Gas leaves our turbomolecular pump sideways, through a 28 mm port in a flat on its aluminium base. We need the piece that joins this port to the customer's KF25 backing line.

Measured from the flat and the port's axis:

- A recess round the port, 33.4 mm across and 1.52 mm deep, holds an O-ring of 2 mm cord.
- Four M4 threads, 10 mm deep, stand on a 34 mm square.
- The pump's foot and bottom plate jut out 8 mm past the flat, starting 26.5 mm above the axis and 26 mm below it.
- The line's end is standard: rim 40 mm across and 3 mm thick, back tapered 15°, recess 26.2 by 2.5 mm. Leave room for its clamp.
- With a blank fitted, nothing may stand out more than 58 mm.

Inside are 10 Pa of nitrogen, argon or hydrogen, with traces of halogens; outside is air. Yearly need: 1,000.

One piece of stainless 304, turned from bar, has no weld to leak and needs no plating against halogens.

The foot is 6 mm thick and milled to a 42 mm square. Left round, it would reach 28 mm from the axis and hit the pump's foot and bottom plate. A spigot, 27.8 mm across and 4 mm long, centres it in the port, and the flat face squeezes the O-ring by 24%.

The screws stand 24 mm from the axis. Their 7 mm heads come in to 20.5 mm, just outside the rim's 20 mm, so a key passes straight down to them. Between foot and rim, 21 mm of tube is left for the clamp. The flange ends 32 mm from the flat.

The bore is 24 mm, which leaves a 1.1 mm step for the centring ring to sit on. The tube's wall is 2 mm; air pressure loads it to only 0.1 × 14 / 2 = 0.7 MPa.

The model, in CadQuery:

```python
"""Outlet stub."""

from math import radians, tan
import cadquery as cq


class OUTLET:  # ISO 2861, KF25
    rim, recess, tube, bore = 40, 26.2, 28, 24
    port, square, holes, blank = 28, 42, 34, 56


STUB_L, STUB_T, STUB_SPIGOT, KF_RIM, KF_TAPER, KF_RECESS = 32, 6, 4, 3, 15, 2.5
CLEARANCE = {3: 3.4, 4: 4.5, 5: 5.5, 6: 6.6}
PLAY = 0.1
SPIGOT_CHAMFER, RIM_CHAMFER = 0.5, 0.3


def stub_blank(s):
    back = STUB_L - KF_RIM
    spigot = s.port / 2 - PLAY
    profile = [
        (s.bore / 2, -STUB_SPIGOT),
        (spigot - SPIGOT_CHAMFER, -STUB_SPIGOT),
        (spigot, -STUB_SPIGOT + SPIGOT_CHAMFER),
        (spigot, 0),
        (s.blank / 2, 0),
        (s.blank / 2, STUB_T),
        (s.tube / 2, STUB_T),
        (s.tube / 2, back - (s.rim - s.tube) / 2 * tan(radians(KF_TAPER))),
        (s.rim / 2, back),
        (s.rim / 2, STUB_L - RIM_CHAMFER),
        (s.rim / 2 - RIM_CHAMFER, STUB_L),
        (s.recess / 2, STUB_L),
        (s.recess / 2, STUB_L - KF_RECESS),
        (s.bore / 2, STUB_L - KF_RECESS),
    ]
    return cq.Workplane("XZ").polyline(profile).close().revolve(360, (0, 0, 0), (0, 1, 0))


s = OUTLET

result = (
    stub_blank(s)
    .intersect(cq.Workplane("XY").box(s.square, s.square, 3 * STUB_L))
    .copyWorkplane(cq.Workplane("XY"))
    .rect(s.holes, s.holes, forConstruction=True)
    .vertices()
    .circle(CLEARANCE[4] / 2)
    .cutBlind(STUB_T)
)
```
